A grinder stands in a shallow steel tray that catches splashed coolant. The tray needs an edge round its front half, low enough for the operator to reach over.

Datum: top of the tray's floor; x to the right, y to the rear.
- The floor plate is 3 mm thick. It runs from x -423 to 440, its front edge is at y -355, and its front corners have a radius of 68.
- A separate rear edge starts at y 165 on both sides. There its top is 16 above the floor and its bottom level with the floor's underside.
- The tray drains through a 6 mm hole centred 4 above the floor.
- The joint to the floor must hold water-based coolant.
- Sleeves and hands brush along it.
- 20 a year.

The edge only has to hold a shallow pool and keep its shape when leaned on. The drain hole's top is 7 mm above the floor, so a rim 16 mm high leaves 9 mm in hand and meets the rear edge level.

I make it as one strip of 2 mm S235, laser-cut and rolled round both corners, then welded to the floor and painted. Left as cut, its top would have two square edges, sharp enough to cut the hands that brush along it. Both are rounded to 0.5 mm over the whole length before the strip is rolled. The strip's ends stay square to meet the rear edge, and I ask that edge's designer for the same 0.5 mm along its top, so that no sharp corner stands out at the joints. One strip about 1.85 m long puts the only vertical joints at the sides, at y 165. Separate front and side strips would add two seams at the corners, where coolant could leak.

The strip wraps the outside of the plate, so its corners have an outer radius of 70. It reaches 3 mm below the floor's top and so covers the plate's full edge, which gives the weld a square corner to run along.

The part in build123d (millimetres):

```python
"""Front rim."""

from math import radians, sin, tan
from build123d import *

Z = Vector(0, 0, 1)
ADD = Mode.ADD
TRAY_T, RIM_T = 3, 2
TRAY_X, TRAY_Y, TRAY_R = (-425, 442), (-357, 435), 70
RIM_LOW = 16
RIM_RAMP = (165, 225)
EDGE_R = 0.5  # hands brush along the top


def closed(arcs):
    """The wire through (start, middle, end) arcs, or single points, with straight lines between."""
    edges = []
    for arc, following in zip(arcs, arcs[1:] + arcs[:1]):
        if len(arc) == 3:
            edges.append(Edge.make_three_point_arc(*arc))
        if (arc[-1] - following[0]).length > 1e-6:
            edges.append(Edge.make_line(arc[-1], following[0]))
    return Wire(edges)


def corner(before, point, after, r):
    if not r:
        return (point,)
    a, b = (before - point).normalized(), (after - point).normalized()
    half = radians(a.get_angle(b)) / 2
    return point + a * (r / tan(half)), point + (a + b).normalized() * (r / sin(half) - r), point + b * (r / tan(half))


def outline(corners):
    """A face from corners (u, v) or (u, v, radius)."""
    points = [Vector(*c[:2]) for c in corners]
    return Face(closed([corner(points[k - 1], points[k], points[(k + 1) % len(points)], sum(c[2:])) for k, c in enumerate(corners)]))


def strip(corners, t):
    """The section of a bent sheet of thickness t that lies to the left of the line through corners."""
    points = [Vector(*c[:2]) for c in corners]
    ways = [(b - a).normalized() for a, b in zip(points, points[1:])]
    other = []
    for c, point, a, b in zip(corners, points, ways[:1] + ways, ways + ways[-1:]):
        moved = point + Z.cross(a + b) * (t / (1 + a.dot(b)))
        other.append((moved.X, moved.Y, *(r - t if a.cross(b).Z > 0 else r + t for r in c[2:])))
    return outline([*corners, *reversed(other)])


def prism(faces, axis, span, mode=ADD):
    """Extrudes along X (u, v = y, z), Y (x, z) or Z (x, y) over span."""
    plane = Plane.YZ if axis.X else Plane.XZ if axis.Y else Plane.XY
    faces = faces if isinstance(faces, list) else [faces]
    extrude([Pos(axis * span[0]) * (plane * f) for f in faces], span[1] - span[0], dir=axis, mode=mode)


(left, right), front = TRAY_X, TRAY_Y[0]
with BuildPart() as p:
    prism(strip([(left, RIM_RAMP[0]), (left, front, TRAY_R), (right, front, TRAY_R), (right, RIM_RAMP[0])], RIM_T), Z, (-TRAY_T, RIM_LOW))
    fillet(p.edges().group_by(Axis.Z)[-1].sort_by(Axis.Y)[:-2], EDGE_R)  # all but the two ends, which meet the rear edge

result = p.part
```
